- Holds one tubular landing leg under the flat frame of a spraying drone.
- Datum: the point where the leg's axis meets the frame's underside. The leg leaves it at 22.3° from vertical.
- Frame: a 6 mm floor with two M5 × 14 screws from above. They stand 16.5 mm either side of the datum, on a level line square to the leg's lean.
- Leg: 20 mm tube, held by one M5 × 35 bolt with a lock nut. The bolt crosses the axis 30 mm down, in the vertical plane of the lean.
- Worst load: 280 N up from the ground at the foot, on a line that passes 105 mm from the datum.
- Wet, dirty, and splashed with chemicals.
- Four per aircraft, 2,000 a year.

The section is the same all along the leg, so I extrude it in 6063: 46 × 26 mm, with the 20.2 mm bore straight from the die. Each socket is then a sawn length, 44 mm along the axis, with one end cut at the leg's slant to lie flat on the frame. A milled block would need its bore cut every time. Extruders commonly hold a bore of this size only to about ±0.3 mm, so it can come out at 19.9 mm and refuse the tube. Each bore must be gauged before anodising, and a tight one reamed to 20.2 mm.

The bore leaves 2.9 mm of wall on the flat sides. The 46 mm width leaves 3.9 mm between the bore and each M5 thread. The threads are 11 mm deep, and the screws use 8.

The foot load makes 280 × 0.105 = 29 N m at the frame. The socket tips about its edge, which leaves about 1 kN on the worse screw. A 22 mm countersink at the mouth leads the tube in.

The part in build123d (millimetres):

```python
"""Leg socket. A length of extrusion, mitred to the leg's slant.

The origin is the datum, on the frame's underside; z runs down the leg, and x along the line of the two frame screws.
"""

import math
from collections import namedtuple
from build123d import *

Bore = namedtuple("Bore", "at along d depth thread", defaults=[0])  # thread: the tapped depth
PITCH = {3: 0.5, 4: 0.7, 5: 0.8, 6: 1.0, 10: 1.0}  # M10 is fine
UP, DOWN = (0, 0, 1), (0, 0, -1)
SIDES = (1, -1)
FRAME_BOTTOM = -30
LEG_D = 20
LEG_X = 89
LEG_Y = 213
LEG_SPLAY = 10
LEG_RAKE = 20
SOCKET_L = 44
SOCKET_W = 46
SOCKET_T = 26
SOCKET_SCREWS = 16.5
LEG_BOLT = 30


def sin(degrees):
    return math.sin(math.radians(degrees))


def cos(degrees):
    return math.cos(math.radians(degrees))


def rod(at, along, d, length, d_end=None):
    plane = Plane(at, z_dir=along)
    return Solid.make_cone(d / 2, d_end / 2, length, plane) if d_end else Solid.make_cylinder(d / 2, length, plane)


def bored(holes):
    """What drills and taps take out."""
    cuts = [rod(h.at, h.along, h.d - PITCH[h.d] if h.thread else h.d, h.depth) for h in holes if h.thread < h.depth]
    return cuts + [rod(h.at, h.along, h.d, h.thread) for h in holes if h.thread]


def countersinks(holes, width):
    return [rod(h.at, h.along, h.d + 2 * width, width, h.d) for h in holes]


def point(place, *at):
    return (place * Pos(*at)).position


def way(place, *direction):
    return (point(place, *direction) - place.position).normalized()


HOOP = [Pos(side * LEG_X, 0, FRAME_BOTTOM) * Rot(0, -side * LEG_SPLAY, 0) for side in SIDES]


def leg_place(hoop, end):
    """At the top of a leg: z down the leg, x level."""
    down = way(hoop, 0, end * sin(LEG_RAKE), -cos(LEG_RAKE))
    return Plane(point(hoop, 0, end * LEG_Y, 0), x_dir=down.cross(Vector(UP)), z_dir=down).location


LEG = [leg_place(hoop, end) for hoop in HOOP for end in (-1, 1)]
SOCKET_FACE = Plane((0, 0, 0), z_dir=way(LEG[0].inverse(), *DOWN))
SOCKET_HOLES = [Bore((side * SOCKET_SCREWS, 0, 0), SOCKET_FACE.z_dir, 5, 14, 11) for side in SIDES] + [Bore((0, SOCKET_T / 2, LEG_BOLT), (0, -1, 0), 5.2, SOCKET_T)]
SOCKET_MOUTH, SOCKET_MOUTH_D = Bore((0, 0, SOCKET_L), DOWN, LEG_D + 0.2, 2), 22


def socket_section():
    with BuildSketch() as sketch:
        RectangleRounded(SOCKET_W, SOCKET_T, 6)
        Circle(SOCKET_MOUTH.d / 2, mode=Mode.SUBTRACT)
    return sketch.face()


with BuildPart() as part:
    extrude(Pos(0, 0, SOCKET_L) * socket_section(), 2 * SOCKET_L, dir=DOWN)
    split(bisect_by=SOCKET_FACE)
    add(bored(SOCKET_HOLES) + countersinks([SOCKET_MOUTH], (SOCKET_MOUTH_D - SOCKET_MOUTH.d) / 2), mode=Mode.SUBTRACT)

result = part.part
```
